Each gearmotor of a small robot car hangs under a circuit-board chassis, held by one of these on each side face; 80,000 a year. Datum: midway between the gearmotor's two M3 bolt holes, which are 17.5 apart, one above the other.

The gearmotor's top is 11.25 above the datum and the board lies on it, 1.6 thick give or take a tenth. A notch in the board, 10.15 long and 3.7 wide, lets the part through from above. It must hold the drive up against the board and fix its angle seen from above. On the wheel side, the rim turns 3.6 from the gearmotor's face, and a bolt head 1.65 high has to fit in there too. Above the board, a 4.5 hexagon post stands 9.4 ahead of the datum, just beyond the free face.

The upper bolt clamps with about 400 N. Lifting the car by one wheel pulls with 5 N.

Everything this part does lies in one plane, so it is a flat T of mild steel with no bends. Hole pattern and outline are cut in one stroke of a compound die, then it is tumbled and blackened.

The space on the wheel side sets the thickness: 3.6 less the 1.65 bolt head leaves 1.95, and 1.52 sheet keeps 0.43 of running gap.

The stem is 10 wide for the 10.15 notch. The upper bolt draws it flat against the notch's long side, which fixes the angle. Ears 13 across rest on the board, 1.4 beyond the notch at each end, and still pass the hexagon post by about 0.5. Their underside is 12.85 above the datum. Bolt holes of 3.4 give enough play to take up the board's thickness.

A punched inside corner is never sharp, and a radius there would ride on the edge of so close a notch. The roots are therefore undercut into the stem at 45 degrees, 0.9 deep to the sharp corner and 0.33 once that is rounded to 0.4, and the ears lie flat. Below the lower hole, 2.3 of metal remains, one and a half times the thickness.

The part in CadQuery (millimetres):

```python
"""Motor plate."""

import cadquery as cq

WHEEL_D = 66
AXLE_Z = WHEEL_D / 2
CASE_H = 22.5
BOLT_PITCH = 17.5
PLATE_T, PLATE_W, PLATE_EDGE = 1.52, 10, 4
PLATE_HEAD_W, PLATE_HEAD_H, PLATE_HOLE = 13, 3, 3.4  # the holes' play takes up the deck's thickness
PLATE_CORNER, PLATE_ROOT = 1, 0.4
PLATE_UNDERCUT = 0.9  # the roots run into the stem at 45 degrees, so the ears lie flat beside a close notch
BOARD_T = 1.6
DECK_LOW = AXLE_Z + CASE_H / 2
DECK_TOP = DECK_LOW + BOARD_T


def plate_corners():
    """The T-shaped outline as (x, y, radius), from the middle between its holes."""
    foot, shoulder = -BOLT_PITCH / 2 - PLATE_EDGE, DECK_TOP - AXLE_Z
    stem, ear = PLATE_W / 2, PLATE_HEAD_W / 2
    half = [(stem, foot, PLATE_CORNER), (stem, shoulder - PLATE_UNDERCUT, PLATE_ROOT), (stem - PLATE_UNDERCUT, shoulder, PLATE_ROOT),
            (ear, shoulder, PLATE_ROOT), (ear, shoulder + PLATE_HEAD_H, PLATE_CORNER)]
    return half + [(-x, y, r) for x, y, r in half[::-1]]


plate = cq.Workplane("XY").polyline([(x, y) for x, y, _ in plate_corners()]).close().extrude(PLATE_T)
for x, y, radius in plate_corners():
    plate = plate.edges("|Z").edges(cq.selectors.NearestToPointSelector((x, y, PLATE_T / 2))).fillet(radius)

plate = (
    plate.faces(">Z").workplane(origin=(0, 0, PLATE_T))
    .pushPoints([(0, -BOLT_PITCH / 2), (0, BOLT_PITCH / 2)])
    .hole(PLATE_HOLE)
)

result = plate
```
